Each drive of a rescue craft hangs on the flat end of a hollow polyethylene leg with a 3 mm wall, held by six M5 screws in stainless steel blind rivet nuts; this part sits inside the wall at one nut and keeps the plastic from being crushed. From the leg's axis, the nuts stand at 47 mm radius, 60 degrees apart, with bodies 7 mm across, set bulges 10 mm across and a grip of at most 5.5 mm including the wall; the inside is flat out to 58 mm radius, and the only way in is a 50 mm hole on the axis. Every screw stays drawn to 1,000 N for years, in air that may turn damp and salty, and we need 12,000 pieces a year.

Under the nut's bulge alone, 1,000 N would bear on a ring of 39 mm² with 26 MPa, which polyethylene can't hold for good. A metal plate spreads it: even if only a 20 mm circle round the nut bears, the pressure drops to 1,000 / 275 = 3.6 MPa.

I take 1.9 mm aluminium 5052. With the wall it makes 4.9 mm, inside the nut's grip, and by itself it stands damp salt air. Against the stainless nut it would corrode wherever salt damp gets between them, so the hole and the face under the bulge must get a smear of jointing paste before the nut is set. It is some twenty times as stiff in bending as the wall, so it also carries the pull toward the leg's rim.

The outline is a 48 degree sector from 36 to 57 mm radius. It is 44 mm across, so it passes the 50 mm hole, and six fit side by side. The nut's hole is 7.1 mm. A flat outline suits the laser and needs no tool. Corners have 3 mm radii, and the plates are tumbled so that no burr cuts the plastic.

The part in CadQuery (millimetres):

```python
"""Backing plate. Carries a screw's pull out to the leg's rim."""

import math
import cadquery as cq

NUT_HOLE_D = 7.1
BACKING_T, BACKING_R, BACKING_ARC = 1.9, (36, 57), 48                     # plates inside the leg ends
FLANGE_SCREWS = 6
FLANGE_SCREW_R = 47


def sin(degrees):
    return math.sin(math.radians(degrees))


def cos(degrees):
    return math.cos(math.radians(degrees))


def polar(radius, degrees):
    return radius * cos(degrees), radius * sin(degrees)


def ring_of(radius, count, start=0):
    return [polar(radius, start + 360 * k / count) for k in range(count)]


FLANGE_HOLES = ring_of(FLANGE_SCREW_R, FLANGE_SCREWS)


def backing_outline():
    """A sector about the leg's axis, small enough to go in through the leg's hole."""
    inner, outer = BACKING_R
    half = BACKING_ARC / 2
    return (
        cq.Workplane("XY")
        .moveTo(*polar(inner, -half))
        .lineTo(*polar(outer, -half))
        .threePointArc((outer, 0), polar(outer, half))
        .lineTo(*polar(inner, half))
        .threePointArc((inner, 0), polar(inner, -half))
        .close()
    )


plate = (
    backing_outline()
    .extrude(BACKING_T)
    .edges("|Z")
    .fillet(3)
    .faces(">Z")
    .workplane(origin=(0, 0, 0))
    .pushPoints(FLANGE_HOLES[:1])
    .hole(NUT_HOLE_D)
)

result = plate
```
